This shaft stands still while a rope drum turns on it, and the user turns it to set the drum's spring. Z = 0 is the housing's rear face, forward positive, mm.

From the front it meets:
- a 6 mm hex key (ISO 2936);
- a 3 mm thick pawl at Z 58.9 to 61.9, whose nose has a flat at X 0.5 and a 1.6 mm corner at Y 9.5. It must hold every quarter turn against anticlockwise torque and ride over clockwise;
- a 15 mm bore, Z 47.5 to 54.8;
- two ball bearings of 12 mm bore, Z 29.3 to 46.5;
- a bush, Z −2.1 to 29.2, with a 12.2 mm bore and flats 9.25 mm apart, which takes the torque;
- an 8 mm bore, Z −5.6 to −2.4, with a DIN 6799 size 6 clip behind it.

Torque reaches 3 N m. The drum's rope pulls sideways with 52 N in use and 440 N in a proof test, at Z 12. We build 20,000 a year.

All the fits share one axis, so I turn the spindle from C45 bar. Its diameters fall from the head backward: 28, 14.9, 11.98 and 7.9 mm. Bearings, bush and clip all go on from behind.

- The head carries four milled teeth, 3.8 mm deep along the axis. Each has a flat face 0.5 mm off centre, which meets the pawl squarely. The roots have a 1.5 mm radius, just inside the pawl's 1.6 mm corner.
- The pawl takes 3,000/12.5 = 240 N, so the head is hardened against wear.
- The key socket is broached 8 mm deep over an 11 mm pilot, which leaves room for the chips. A 9 mm chamfer leads the key in.
- Two milled flats, 9 mm apart, drive the bush. Even a 9 mm round core would see only 16 × 3,000/(π × 9³) = 21 MPa in torsion. In the proof test the tail takes 440 × 39/55 = 312 N, which bends that core to 312 × 33/72 = 143 MPa.
- The head stands 0.3 mm off the housing. The clip's groove is 6 mm across, and the tail has a centre hole for turning.

CAD program (build123d, mm):

```python
"""Spindle."""

from math import radians, tan
from build123d import *

POCKET_BACK = -1.5
BEARING_BORE = 12
BEARING_W = 8
BEARING_Z = 29.3
CIRCLIP_T = 1.2
LID_T = 0.6
BUSH_BACK = POCKET_BACK - LID_T
HEAD_D, HEAD_BACK, TOOTH_Z, HEAD_FRONT, TEETH, TOOTH_ROOT, TOOTH_FACE, TOOTH_R = 28, 55.1, 58.2, 62, 4, 9.5, 0.5, 1.5
KEY_AF, KEY_DEPTH, KEY_PILOT, KEY_MOUTH = 6, 8, 11, 9  # socket for a 6 mm hex key, ISO 2936
JOURNAL_D = 15
TAIL_D = 8
FLATS = 9
PLAY = 0.1
CENTRE_HOLE = 2
CLIP_GROOVE = 6
CLIP_T = 0.7
CLIP_Z = -5.9
SPINDLE_END = -8.1
BEARING_FRONT = BEARING_Z + 2 * BEARING_W + CIRCLIP_T
HIGH = (Align.CENTER, Align.CENTER, Align.MAX)


def rounded(corners):
    """A face from corners (x, y) or (x, y, radius)."""
    with BuildSketch(mode=Mode.PRIVATE) as face:
        with BuildLine():
            FilletPolyline([c[:2] for c in corners], radius=[(*c, 0)[2] for c in corners], close=True)
        make_face()
    return face.sketch


def turned(corners):
    """A solid about Z from corners (r, z) or (r, z, radius)."""
    with BuildPart(mode=Mode.PRIVATE) as solid:
        with BuildSketch(Plane.XZ):
            add(rounded(corners))
        revolve(axis=Axis.Z)
    return solid.part


head, journal, seat, tail = HEAD_D / 2, (JOURNAL_D - PLAY) / 2, (BEARING_BORE - 0.02) / 2, (TAIL_D - PLAY) / 2
pilot = KEY_AF / 2
with BuildPart() as spindle:
    add(turned([(0, SPINDLE_END + CENTRE_HOLE), (CENTRE_HOLE * tan(radians(30)), SPINDLE_END), (tail - 0.5, SPINDLE_END), (tail, SPINDLE_END + 0.5), (tail, CLIP_Z - CLIP_T - 0.05), (CLIP_GROOVE / 2, CLIP_Z - CLIP_T - 0.05), (CLIP_GROOVE / 2, CLIP_Z),
                (tail, CLIP_Z), (tail, BUSH_BACK + 0.5), (seat - 0.5, BUSH_BACK + 0.5), (seat, BUSH_BACK + 1), (seat, BEARING_FRONT), (journal, BEARING_FRONT), (journal, HEAD_BACK),
                (head, HEAD_BACK), (head, HEAD_FRONT), (KEY_MOUTH / 2, HEAD_FRONT), (pilot, HEAD_FRONT - (KEY_MOUTH - KEY_AF) / 2), (pilot, HEAD_FRONT - KEY_PILOT),
                (0, HEAD_FRONT - KEY_PILOT - pilot * tan(radians(20)))]))
    with BuildSketch(Plane.XY.offset(TOOTH_Z)):
        with PolarLocations(0, TEETH):
            add(rounded([(TOOTH_FACE, TOOTH_ROOT, TOOTH_R), (TOOTH_FACE, head + 1), (-head, head + 1), (-head, TOOTH_ROOT)]))
    extrude(amount=HEAD_FRONT - TOOTH_Z, mode=Mode.SUBTRACT)
    with BuildSketch(Plane.XY.offset(HEAD_FRONT)):
        RegularPolygon(KEY_AF / 2 + 0.03, 6, major_radius=False)
    extrude(amount=-KEY_DEPTH, mode=Mode.SUBTRACT)
    with Locations((0, 0, BEARING_Z)), PolarLocations(FLATS / 2 + 2, 2):
        Box(4, BEARING_BORE, BEARING_Z - BUSH_BACK, align=HIGH, mode=Mode.SUBTRACT)

result = spindle.part
```
